- Job: a small toy aircraft holds its height by air pressure. This cover keeps propeller draught and light off the sensor, which must still feel the pressure around it.
- Sensor: up to 2.5 x 2.0 mm and 0.95 mm high, soldered to a flat circuit board. Nothing may press on it.
- Datum: the sensor's centre on the board's upper face.
- Neighbours along the sensor's length: a socket begins 3.6 mm away on one side, and a soldered lead is centred 4.3 mm away on the other.
- It is stuck to the board by hand after soldering, and sees no load but vibration.
- 50,000 a year.

Draught and light must stay out while slow pressure changes get in, so this is a closed box with one very small opening. The vent is a notch at the foot of one long side, 0.6 mm wide and 0.3 mm high.

Black rubber, pressed in a mould, blocks the light and lies close on the board. The room inside is 2.8 x 2.3 mm and 1.15 mm high, which leaves 0.15 mm beside the sensor and 0.2 mm above it.

Walls and roof are 0.85 mm thick, which also gives the foot a rim wide enough for glue. That makes the hood about 4.5 x 4.0 mm and 2 mm high, and leaves more than 1 mm to the socket. Rounded corners and a slight draft help it out of the mould.

The part in CadQuery (millimetres):

```python
"""Barometer hood."""

import math
import cadquery as cq

DRAFT = 1
BAROMETER_ROOM = (2.8, 2.3, 1.15)
HOOD_WALL = 0.85
HOOD_VENT = 0.6


def tan(degrees):
    return math.tan(math.radians(degrees))


def rounded_rectangle(length, width, radius):
    return cq.Sketch().rect(length, width).vertices().fillet(radius).reset()


def block(x, y, z0, z1, length, width, radius, draft=DRAFT):
    """A drafted block with round corners from z0 to z1; its sizes hold at z1."""
    grow = abs(z1 - z0) * tan(draft)
    return (
        cq.Workplane("XY", origin=(x, y, z0))
        .placeSketch(
            rounded_rectangle(length + 2 * grow, width + 2 * grow, radius + grow),
            rounded_rectangle(length, width, radius).moved(cq.Location(cq.Vector(0, 0, z1 - z0))),
        )
        .loft(ruled=True)
    )


def hood_vent():
    return block(0, BAROMETER_ROOM[1] / 2 + HOOD_WALL / 2, -0.2, HOOD_VENT / 2, HOOD_VENT, 2 * HOOD_WALL, 0.1)


length, width, height = BAROMETER_ROOM
result = (
    block(0, 0, 0, height + HOOD_WALL, length + 2 * HOOD_WALL, width + 2 * HOOD_WALL, HOOD_WALL + 0.2)
    .faces(">Z")
    .edges()
    .fillet(0.5)
    .cut(block(0, 0, 0, height, length, width, 0.2))
    .cut(hood_vent())
)
```
